- Holds an ioniser bar above the deck of a disc-coating machine, so that discs lose their static charge.
- Datum: the post's axis on the deck's upper face.
- Deck: 20 mm aluminium with an M10 through thread on this axis.
- The bar's underside must be 142 mm above the deck.
- Bar: 365 mm long, 24 mm wide, 0.3 kg. One M6 screw holds it, 23 mm from its end, and reaches 15 mm below its underside.
- The bar overhangs to one side, with its centre of mass 160 mm from the axis.
- Lacquer mist settles here and is wiped off.
- One per machine, 80 a year.

The bar hangs far out on a single screw: 0.3 kg × 9.81 × 0.16 m = 0.47 N m. What matters is a broad, square face at each end, not strength in the shaft.

The post is turned from 40 mm 6061 bar and anodised, which suits frequent wiping. The upper face bears out to a radius of 19.5 mm, and the bar would tip over that edge, so the overhang asks only 0.3 × 9.81 × (0.16 − 0.0195)/0.0195 = 21 N of the M6 screw. The lower shoulder is a full 40 mm wide and pulls up flat on the deck, but only if the stud is tight, and a post that is round all the way up would give a spanner no hold. A wipe of 10 N at the bar's far end turns it with 10 × 0.342 = 3.4 N m, which can unscrew a post tightened by hand. So the post has two flats for a 36 mm spanner, 15 mm high. They start 5 mm above the shoulder, which stays a full circle.

An M10 stud is turned on the same piece, 14 mm long. A 3 mm relief under the shoulder keeps unfinished thread from holding the post off the deck. The M6 thread in the top is 17 mm deep, 2 mm more than the screw needs. The body is 142 mm high.

CAD program (OpenSCAD, mm):

```openscad
/* Ioniser post. */

$fn = 96;

DECK_Z = 1000;
STUD = 10;  // the threaded end: diameter, length
STUD_L = 14;
IONISER_Z = 1142;
FLATS = 36;  // for a spanner: size across, distance from the shoulder, height
FLATS_Z = 5;
FLATS_H = 15;
PITCH = 1;

d = 40;
height = IONISER_Z - DECK_Z;
thread = 6;
eps = 0.01;

// Blind threads down from the origin, with the core hole two pitches deeper.
module tapped(size, depth) {
    translate([0, 0, -depth])
        cylinder(d = size, h = depth + eps);
    translate([0, 0, -depth - 2 * PITCH])
        cylinder(d = size - PITCH, h = depth + 2 * PITCH + eps);
}

// Revolves a half section, given as [diameter, z], about the z axis.
module turned(half_section) {
    rotate_extrude()
        polygon([for (p = half_section) [p[0] / 2, p[1]]]);
}

// Half section of a threaded end with its relief, from the shoulder at z = 0 down to the axis.
stud = [
    [STUD - 2.4, 0],
    [STUD - 2.4, -3],
    [STUD, -3],
    [STUD, -STUD_L + 1],
    [STUD - 2, -STUD_L],
    [0, -STUD_L]
];

difference() {
    turned(concat([[0, height], [d - 1, height], [d, height - 0.5], [d, 0]], stud));

    translate([0, 0, height])
        tapped(thread, 2.5 * thread + 2);

    // the flats tighten the stud
    for (side = [-1, 1])
        translate([side * (FLATS + d) / 2, 0, FLATS_Z + FLATS_H / 2])
            cube([d, d, FLATS_H], center = true);
}
```
